A plasma reactor stands on a bench whose steel frame is 928 × 800 mm and ends at a cabinet wall; the top is lowered on by hand. From the reactor's axis, 322 mm from the left and 400 mm from the front (x right, y back), its 320 mm flange takes four M8 screws from below at 45° on a 298 mm circle, eight 13 mm screw heads are reached on that circle from 22.5°, and parts that reach 135.6 mm from the axis hang through; M8 screws come up at (−232, ±310), (516, ±310) and (±45, 160), M5 at (−238, −90 ± 12), a stand's M6 at (308 ± 70, 34 ± 82), and 12 mm sleeves sit at (−157, 80), (−120, 166), (−159, 203), (−143, 183), (−210, 112) and (185, 225). A lift pushes the reactor up with 1.4 kN; 100 a year.

One flat plate of 6061-T6 carries everything, 928 × 798 × 20 mm, which leaves 2 mm to the cabinet wall. It weighs 37 kg, and in steel it would be 107 kg, too much to lower by hand. It is milled from ground plate, so the reactor's seat needs no facing.

The frame's and lift's M8 threads are blind, so that the work surface stays closed. With 13 mm of thread, the drill's point reaches 16.7 mm deep, and a 15 mm plate would be pierced. The lift's push gives 1400 × 232 × 516 / 748 = 224 N·m, or 6.5 N/mm² over the 517 mm left beside the holes.

The middle hole is 274 mm wide and clears the hanging parts by 1.4 mm at the tightest spot. The eight access holes are 16 mm for 13 mm heads. Larger ones would eat into the 4 mm of metal between them and the middle hole. The upper edges are chamfered 1 mm.

The part in CadQuery (millimetres):

```python
"""Bench top. Its origin lies on the reactor's axis, in the underside."""

import math
import cadquery as cq

BENCH_W = 928
BENCH_D = 800
BENCH_T = 20
POST = 60
TUBE_R = 4
MIDDLE_X = BENCH_W - POST
LEFT_BAY = MIDDLE_X - POST
LUG = 60
GAP = 2
AXIS_X, AXIS_Y = 322, -400
JACKET_D = 300
JACKET_T = 3
BOLT_CIRCLE = 298
STUB_FACE = 132
BENCH_HOLE = 274
CAVITY_SCREW_ACCESS = 16  # holes in the bench top, through which the cavity's screws are tightened and taken out
JACKET_PORTS, BOSS_L = [(153, 1172), (135, 1234)], 14  # water in below and out above
PITCHES = {3: 0.5, 4: 0.7, 5: 0.8, 6: 1, 8: 1.25, 10: 1.5, 12: 1.75}
ELBOW_H = 15
JACKET_HOSE_R = JACKET_D / 2 - JACKET_T + BOSS_L + ELBOW_H
BENCH_HOSES = [(JACKET_HOSE_R, JACKET_PORTS[0][0]), (205, 126), (258, 128), (232, 128)]  # radius and angle behind the cavity
PYRO_CABLE_HOLE, WINDOW_AIR_HOLE = (185, 225), (-210, 112)
STAND = (630, -366)
STAND_SCREWS = (140, 164)
LIFT_Y = 160
HEAD_PLATE_SCREWS = 90
KF_WEB = 3.9
KF25_LEG = 50
FORELINE_X = AXIS_X - STUB_FACE - KF_WEB - KF25_LEG
THROTTLE_BOX = (60, 80)
THROTTLE_BOX_Y = -90
STAY_SCREWS = (22, 24)


def span(length):
    return -length / 2, length / 2


def polar(r, angle):
    return r * math.cos(math.radians(angle)), r * math.sin(math.radians(angle))


def circle(d, count, start=0):
    return [polar(d / 2, start + k * 360 / count) for k in range(count)]


def corners(w, h, centre=(0, 0)):
    return [(centre[0] + i * w / 2, centre[1] + j * h / 2) for i in (-1, 1) for j in (-1, 1)]


def about(centres, points):
    return [(cx + x, cy + y) for cx, cy in centres for x, y in points]


BENCH_HOSE_HOLES = [polar(r, angle) for r, angle in BENCH_HOSES]
CAVITY_SCREWS = circle(BOLT_CIRCLE, 8, 22.5)
BENCH_LUGS = corners(LEFT_BAY - LUG, BENCH_D - 2 * POST - LUG, (BENCH_W / 2, -BENCH_D / 2))
STAY_AT = (FORELINE_X - THROTTLE_BOX[0] / 2, AXIS_Y + THROTTLE_BOX_Y)
STAY_HOLES = [(-STAY_SCREWS[0], y) for y in span(STAY_SCREWS[1])]


def core(thread):
    """The tap drill."""
    return round(thread - PITCHES[thread] + 0.01, 1)


def tapped(points, thread, depth, point=140):
    """Blind threads from the underside; the tap drill goes two pitches deeper."""
    r = core(thread) / 2
    end = depth + 2 * PITCHES[thread]
    tip = end + r / math.tan(math.radians(point / 2))
    hole = (
        cq.Workplane("XZ")
        .polyline([(0, 0), (thread / 2, 0), (thread / 2, depth), (r, depth), (r, end), (0, tip)])
        .close()
        .revolve(360, (0, 0, 0), (0, 1, 0))
        .val()
    )
    return cq.Workplane("XY").pushPoints(points).eachpoint(lambda place: hole.moved(place))


shift = [(-AXIS_X, -AXIS_Y)]
top = (
    cq.Workplane("XY")
    .pushPoints([(BENCH_W / 2 - AXIS_X, -(BENCH_D + GAP) / 2 - AXIS_Y)])
    .rect(BENCH_W, BENCH_D - GAP)
    .extrude(BENCH_T)
    .edges("|Z")
    .fillet(TUBE_R)
    .faces(">Z")
    .edges()
    .chamfer(1)
)
top = top.cut(cq.Workplane("XY").circle(BENCH_HOLE / 2).extrude(BENCH_T))
for points, d in [
    (circle(BOLT_CIRCLE, 4, 45), 9),
    (CAVITY_SCREWS, CAVITY_SCREW_ACCESS),
    (about(shift, corners(*STAND_SCREWS, STAND)), 6.6),
    ([*BENCH_HOSE_HOLES, PYRO_CABLE_HOLE, WINDOW_AIR_HOLE], 12),
]:
    top = top.cut(cq.Workplane("XY").pushPoints(points).circle(d / 2).extrude(BENCH_T))
top = top.cut(tapped(about(shift, BENCH_LUGS) + [(x, LIFT_Y) for x in span(HEAD_PLATE_SCREWS)], 8, 13))
top = top.cut(tapped(about(shift, about([STAY_AT], STAY_HOLES)), 5, 11))

result = top
```
